Please design the part between the spindle nut and the tapered roller bearing of a hand-turned rotary table. It passes the nut's force to the bearing's inner ring, turns with the spindle, and closes the recess in the body against coolant and chips.

All depths run down from the inner ring's face, which is 31 to 38 mm across.
- Spindle: 29.99 mm across to 2 mm, relieved to 27.8 mm until 5 mm, then threaded M30 x 1.5 to its end at 14 mm.
- Nut: 9 mm high, 46 mm across, set to about 500 N.
- Body: recess ground to 50 mm diameter, from 2 mm above the ring's face to 13 mm, with a flared mouth below.
- Seal: NBR O-ring, 46 mm inside, 2 mm cord, running in that recess.

Turning is slow, and the bearing is oiled daily. Plan on 1,500 a year.

The load is small: 500 N over about 379 mm² of ring face is 1.3 MPa. Free-cutting 11SMnPb30 is ample and turns quickly. The plate is turned, grooved and parted from bar, then faced to thickness and blackened.

At 5 mm thick it puts the 9 mm nut right over the thread. A thinner plate would let the nut run over the relief, and a thicker one would push it past the spindle's end.

The seal groove has a 46.6 mm floor. That leaves 1.7 mm for the 2 mm cord, a squeeze of 15 %. It is 2.65 mm wide, so the squeezed cord has room to spread, and a lip of about 1.2 mm remains on each side.

The outside is 49.6 mm, 0.2 mm clear of the recess all round. The 30.2 mm bore lets the plate shift by only 0.1 mm, so steel never rubs on the ground bore. The upper edge, which enters first, is chamfered.

The model, in CadQuery:

```python
"""Retaining plate. Z runs up from the nut's face, so the inner ring's face is at z = PLATE_H."""

import cadquery as cq

EDGE = 0.5
RECESS_D = 50
SPINDLE_D = 30
PLATE_D = RECESS_D - 0.4
PLATE_H = 5
SEAL_GROOVE_D = 46.6
SEAL_GROOVE_W = 2.65
PLATE_BORE = SPINDLE_D + 0.2

plate = (
    cq.Workplane("XY")
    .circle(PLATE_D / 2)
    .extrude(PLATE_H)
    .faces(">Z")
    .edges()
    .chamfer(EDGE)
    .faces(">Z")
    .workplane()
    .hole(PLATE_BORE)
)

seal_groove = (
    cq.Workplane("XY")
    .workplane(offset=(PLATE_H - SEAL_GROOVE_W) / 2)
    .circle(RECESS_D / 2)
    .circle(SEAL_GROOVE_D / 2)
    .extrude(SEAL_GROOVE_W)
)

result = plate.cut(seal_groove)
```
